- The rear length of a take-apart crane boom, carrying the counterweight.
- Datum: front end, on the centre line.
- Front joint: slides over a spigot 42.2 × 82.2 mm with 16.1 mm corners, which reaches 150 mm in. One M10 bolt runs down through both at 40 mm; one M8 screw from the near side at 60 mm draws them together.
- Weight rod: 25 mm, crosswise at 1,020 mm. A plug of the spigot's outline backs it, held from below by M6 screws 18 mm either side.
- M10 bolts run down through the section for a rope anchor at 470 mm and a tail rope at 895 mm, and up through it for a monitor carrier at 652 mm.
- The rope anchor's groove, 46.8 mm wide, sits 12 mm down over the back.
- Load: 1.0 kN on the rod.
- Packed length: 1.5 m at most.
- 150 a year.

A long, even tube that slides over an oval spigot is a job for an aluminium extrusion. Inside it is 43 × 83 mm, which leaves 0.4 mm of play per side. A 3.5 mm wall makes the outside 50 × 90 mm with 20 mm corners. At 12 mm below the top that back is 46.7 mm wide, so the anchor's groove fits closely.

With the ropes slack, the worst place is at the spigot's rear end, 0.87 m ahead of the rod; forward of it the spigot takes over the bending. There 0.87 kNm on about 16,800 mm³ gives 52 MPa, well within 6061-T6.

I saw it to 1,050 mm, which leaves 30 mm behind the rod's centre, and drill everything in one jig so that the rod lies square to the boom. The rod's hole is 25.2 mm, and the M10 holes are 10.5 mm. Powder coat protects the outside.

The model, in FreeCAD:

```python
"""Tail section."""

import FreeCAD as App
import Part
from FreeCAD import Vector

SIDES = (-1, 1)
CLEAR = {5: 5.5, 6: 6.6, 8: 9, 10: 10.5, 12: 13}
BOOM_W, BOOM_H, BOOM_WALL, BOOM_R = 50, 90, 3.5, 20
ENDS = (-1380, -330, 720, 1920, 3120, 4320, 5520)
JOINT_BOLT = 40
JOINT_SCREW = -60  # from the joint; it clamps the spigot flat to the near wall
TOP = BOOM_H / 2
REAR_EYE_AT, TAIL_EYE_AT = -800, -1225
ROD_AT = -1350
ROD_HOLE = 25.2
PLUG_SCREW = 18
MONITOR_AT = -950
MONITOR_BOLT = 32

X, Y, Z = Vector(1, 0, 0), Vector(0, 1, 0), Vector(0, 0, 1)

# x runs back from the front end of the section
rear, front = ENDS[:2]
length = front - rear
bolts = [front - JOINT_BOLT, REAR_EYE_AT, TAIL_EYE_AT, MONITOR_AT - MONITOR_BOLT]


def rounded_bar(w, h, r):
    bar = Part.makeBox(length, w, h, Vector(0, -w / 2, -h / 2))
    return bar.makeFillet(r, [e for e in bar.Edges if e.BoundBox.XLength > length / 2])


tube = rounded_bar(BOOM_W, BOOM_H, BOOM_R).cut(
    rounded_bar(BOOM_W - 2 * BOOM_WALL, BOOM_H - 2 * BOOM_WALL, BOOM_R - BOOM_WALL)
)

bolt_holes = [
    Part.makeCylinder(CLEAR[10] / 2, 2 * BOOM_H, Vector(front - a, 0, -BOOM_H), Z)
    for a in bolts
]
rod_hole = Part.makeCylinder(
    ROD_HOLE / 2, 2 * BOOM_W, Vector(front - ROD_AT, -BOOM_W, 0), Y
)
joint_screw_hole = Part.makeCylinder(
    CLEAR[8] / 2, BOOM_WALL, Vector(-JOINT_SCREW, -BOOM_W / 2, 0), Y
)
plug_screw_holes = [
    Part.makeCylinder(
        CLEAR[6] / 2, BOOM_WALL, Vector(front - ROD_AT, 0, -TOP) + X * (side * PLUG_SCREW), Z
    )
    for side in SIDES
]

result = tube
for hole in bolt_holes + [rod_hole, joint_screw_hole] + plug_screw_holes:
    result = result.cut(hole)

Part.show(result)
```
